An energy chain with fifteen cables and hoses, about 3 kg a metre, lies down and lifts off along the top of a gantry bridge. From its anchor the cables and hoses run on without it, towards the bridge's far end. Together they need a floor for 6.8 m, in four equal pieces; that makes 16 a year. The bridge has flat cross members, 200 mm wide along it, at 850 mm centres, between side walls 320 mm apart. Each has two M6 threads, 100 mm left of the middle line and 50 either side of its own centre. The chain is 106 wide and 44 high and runs 70 mm right of the middle. One piece holds its anchor by two M5 screws, 65 either side of the chain's middle and 145 mm along from that piece's centre.

The load is light, but the floor must span 650 mm between members without drumming. A channel of 1.5 mm sheet does that: its two 60 mm sides stiffen it and also keep the 44 mm chain in. At 300 mm wide it drops between the walls with 10 mm to spare each side.

Each piece is 1698 mm long, two pitches less 2 mm, so neighbours meet on the middle of a member and both are supported there. Three 6.6 mm holes match the threads: one at each end member and one in the middle, all well left of the chain.

All pieces get the two anchor holes, so they are interchangeable. Pregalvanised sheet is laser cut and bent, and needs no paint. The edges are brushed because cables lie near them.

The part in CadQuery (millimetres):

```python
"""Trough."""

import cadquery as cq

CLEAR = {3: 3.4, 4: 4.5, 5: 5.5, 6: 6.6, 8: 9, 10: 11, 12: 12.5, 16: 17.5}  # clearance holes
BEND_R = {1.5: 2, 3: 4, 5: 6, 6: 8, 8: 10}  # inside radius by thickness


def grid(xs, ys):
    return [(x, y) for x in xs for y in ys]


def row(middle, pitch, count):
    return [middle + (k - (count - 1) / 2) * pitch for k in range(count)]


BRIDGE_MID = 1340
SIDE_L = 4620  # two lengths a side, butt welded
RUNG_PITCH = 850
RUNG_Y = row(BRIDGE_MID, RUNG_PITCH, 10) + row(BRIDGE_MID, 2 * SIDE_L - 600, 2)
RUNG_HOLES = grid([-100], row(0, 100, 2))  # across and along the bridge
TROUGH = dict(w=300, h=60, t=1.5, long=2 * RUNG_PITCH - 2, count=4)
TROUGH_HOLES = grid([RUNG_HOLES[0][0]], [RUNG_HOLES[1][1] - RUNG_PITCH, RUNG_HOLES[0][1], RUNG_PITCH + RUNG_HOLES[0][1]])
TRAVEL_CHAIN = dict(screw=5, span=130)
TRAVEL_CHAIN_X = 70
TRAVEL_ANCHOR_Y = 210


def bent_channel(width, height, length, t):
    """Sheet that lies on z = 0, centred on the origin, with a leg bent up at the left and at the right."""
    r = BEND_R[t]
    inside = (
        cq.Workplane("XY", origin=(0, 0, t))
        .box(width - 2 * t, length, height, centered=(True, True, False))
        .faces("<Z").edges("|Y").fillet(r)
    )
    return (
        cq.Workplane("XY")
        .box(width, length, height, centered=(True, True, False))
        .faces("<Z").edges("|Y").fillet(r + t)
        .cut(inside)
    )


TROUGH_Y = [RUNG_Y[2 * k + 1] for k in range(TROUGH["count"])]
TROUGH_ANCHOR = grid(row(TRAVEL_CHAIN_X, TRAVEL_CHAIN["span"], 2), [TRAVEL_ANCHOR_Y - TROUGH_Y[1]])

t = TROUGH["t"]
trough = (
    bent_channel(TROUGH["w"], TROUGH["h"], TROUGH["long"], t)
    .cut(cq.Workplane("XY").pushPoints(TROUGH_HOLES).circle(CLEAR[6] / 2).extrude(t))
    .cut(cq.Workplane("XY").pushPoints(TROUGH_ANCHOR).circle(CLEAR[TRAVEL_CHAIN["screw"]] / 2).extrude(t))
)

result = trough
```
